- Buoyancy beside the stern frame of a 600 m underwater vehicle, one block on each side; 24 a year.
- Stations x from the nose, heights from the hull's axis.
- Inboard: a flat frame plate, its face 127.9 from the middle. Another layer starts 109.4 further out.
- Ends: casing seam at 2760, tail block at 3377.
- Skin: four-arc oval, crown arc 18° to each side. With f = 1 − ((x − 2760)/920)², half width is 380f^0.8 and half height 210f^0.6. Keep about 7 clear.
- Through it, on the axis: a 160 pipe at 3022 and a 64 tube at 3215. Against the plate the tube has a 100 collar, 20 thick, with M6 cap heads on its outer face.
- The plate has an M6 thread at 3143, height 0.
- M6 cap heads stand on the plate at 3305 and 3365, heights ±18, and at 3194 and 3246, heights ±105.
- It must lift as much as the room allows.

At 6 MPa the foam must not crush, so it is syntactic, 0.38 g/cm³. Each litre lifts 1.025 − 0.38 = 0.645 kg, so filling the room is the whole task.

The hull narrows both aft and outboard. A fully carved surface would fit best, but six flat steps of about 18 mm follow it closely and can be routed from one side of a 109.3 slab. Each step takes the outline of the room at its outer edge, so no corner touches the casing. Steps stop where less than 50 of height is left.

The pipe gets a 161.2 opening and the collar 104. One 10.5 hole takes a long M6 screw into the plate. Eight 14 mm holes clear the screw heads and run right through. So does the 104, though past the collar only the 64 tube is left. Beyond the collar and the heads these openings give up about 0.53 litre, or 0.34 kg of lift; to save it, the slab would have to be routed from both sides.

Everything is symmetrical about the axis. The same block, turned over, serves the other side.

The model, in build123d:

```python
"""Stern foam. X is the station from the nose, Y the height from the hull's axis; Z points outboard from the frame plate's face, 127.88 from the middle."""

import functools
import math
from collections import namedtuple
from build123d import *

HALF_W, HALF_H, CROWN = 380, 210, 18  # four-arc oval; the crown arc spans 18 degrees to each side
RING_X = 120
RING_R = 110
BOW_X = 835
STERN_X = 2760
BOW_AXIS, STERN_AXIS = 840, 920  # half axes of the end profiles
PLATE = 15.88
STERN_PLATE_Y = 112
FOAM_T = 109.3
FOAM_STEPS = 6
FOAM_GAP = 7
FOAM_CORNER = 10
STERN_TUNNEL_X = 3022
LINER_D = 160
RUDDER_X = 3335
SHELF_Z, BRIDGE_X, BRIDGE_Z = 10, 3220, 105
TUBE_X = 3215
Z = Vector(0, 0, 1)
SIDES = (-1, 1)


def sin(degrees):
    return math.sin(math.radians(degrees))


def cos(degrees):
    return math.cos(math.radians(degrees))


def facing(at, z, x=None):
    return Plane(at, x_dir=x, z_dir=z).location


Bore = namedtuple("Bore", "at along d depth tap thread sink ream", defaults=(0, 0, 0, 0))


def plain(at, along, d, depth):
    return Bore(Vector(at), Vector(along), d, depth)


@functools.cache
def cutter(d, depth, tap, thread, sink, ream):
    r = (ream or d) / 2
    if sink:
        mouth = [(sink / 2 + 1, 1), (r, r - sink / 2)]
    else:
        mouth = [(tap / 2, 1), (tap / 2, -thread), (r, -thread)] if tap else [(r, 1)]
    corners = [(0, 1), *mouth, (r, -depth), (0, -depth - 0.6 * r)]
    return Solid.revolve(Face(Wire.make_polygon([(r, 0, z) for r, z in corners])), 360, Axis.Z)


def drill(holes):
    add([facing(h.at, -h.along) * cutter(*h[2:]) for h in holes], mode=Mode.SUBTRACT)


def hull_row(x):
    """Half width and half height at a station."""
    if x < BOW_X:
        return HALF_W - (HALF_W - RING_R) * ((BOW_X - x) / (BOW_X - RING_X)) ** 2, HALF_H * math.sqrt(1 - ((BOW_X - x) / BOW_AXIS) ** 2)
    fill = 1 - (max(x - STERN_X, 0) / STERN_AXIS) ** 2
    return HALF_W * fill ** 0.8, HALF_H * fill ** 0.6


def oval(x, depth=0):
    """Half width, half height and flank radius, at a depth under the skin."""
    w, h = (v - depth * math.hypot(1, (b - a) / 0.2) for v, a, b in zip(hull_row(x), hull_row(x - 0.1), hull_row(x + 0.1)))
    return w, h, w - (w - h) * sin(CROWN) / (sin(CROWN) + cos(CROWN) - 1)


def pairs(stations, half):
    return [x + s * half for x in stations for s in SIDES]


def mirrored(top):
    """Corners of a side view that is the same above and below the axis."""
    return [(x, -z) for x, z in top] + top[::-1]


STERN_FOAM_SCREW = (3143, 0)
STERN_PLATE_END = 3377
SHELF_SCREW_X = 30
BRIDGE_SCREW_X = 26
SHELF_SPOTS = [(x, t * (SHELF_Z + PLATE / 2)) for t in SIDES for x in pairs([RUDDER_X], SHELF_SCREW_X)] + [(x, t * BRIDGE_Z) for t in SIDES for x in pairs([BRIDGE_X], BRIDGE_SCREW_X)]
FOAM_HOLE = 10.5
HEAD_WELL_D = 14
STERN_FOAM_Y = STERN_PLATE_Y + PLATE
BETWEEN_FORMERS = 56


def foam_holes(spots, d=FOAM_HOLE):
    return [plain((*spot, 0), Z, d, FOAM_T + 1) for spot in spots]


STERN_FOAM_HOLES = foam_holes([STERN_FOAM_SCREW]) + foam_holes(SHELF_SPOTS, HEAD_WELL_D)


def headroom(x, y):
    """Half height of the room for foam, at a station and a distance from the middle."""
    w, h, r = oval(x, FOAM_GAP)
    crown = r + (w - r) / sin(CROWN)
    return h - crown + math.sqrt(crown ** 2 - y ** 2) if y < crown * sin(CROWN) else math.sqrt(max(r ** 2 - (y - w + r) ** 2, 0))


def room_edge(x0, x1, y, corners=9):
    """Upper edge of that room in the side view, as far as it is 50 high."""
    stations = [x for x in range(math.ceil(x0), int(x1) + 1) if headroom(x, y) > 25]
    first, last = (x0 if stations[0] < x0 + 1 else stations[0]), (x1 if stations[-1] > x1 - 1 else stations[-1])
    return [(x, headroom(x, y)) for x in (first + (last - first) * (1 - cos(180 * k / (corners - 1))) / 2 for k in range(corners))]


def round_openings(openings):
    with BuildSketch() as sketch:
        for spot, d in openings:
            with Locations(spot):
                Circle(d / 2)
    return sketch.sketch


STERN_FOAM_OPENINGS = [((STERN_TUNNEL_X, 0), LINER_D + 1.2), ((TUBE_X, 0), 104)]
span = (STERN_X + 1, STERN_PLATE_END - 0.5)
y = STERN_FOAM_Y
openings = STERN_FOAM_OPENINGS
holes = STERN_FOAM_HOLES
former = None

with BuildPart() as block:
    for k in range(1, FOAM_STEPS + 1):
        height = round(FOAM_T * k / FOAM_STEPS, 1)
        with BuildSketch():
            Polygon(*mirrored(room_edge(*span, y + height)), align=None)
            if former:
                with Locations([(sum(former) / 2, s * (BETWEEN_FORMERS + HALF_H / 2)) for s in SIDES]):
                    RectangleRounded(former[1] - former[0], HALF_H, FOAM_CORNER, mode=Mode.SUBTRACT)
        extrude(amount=height)
    if openings:
        extrude(round_openings(openings), FOAM_T, mode=Mode.SUBTRACT)
    if holes:
        drill(holes)

result = block.part
```
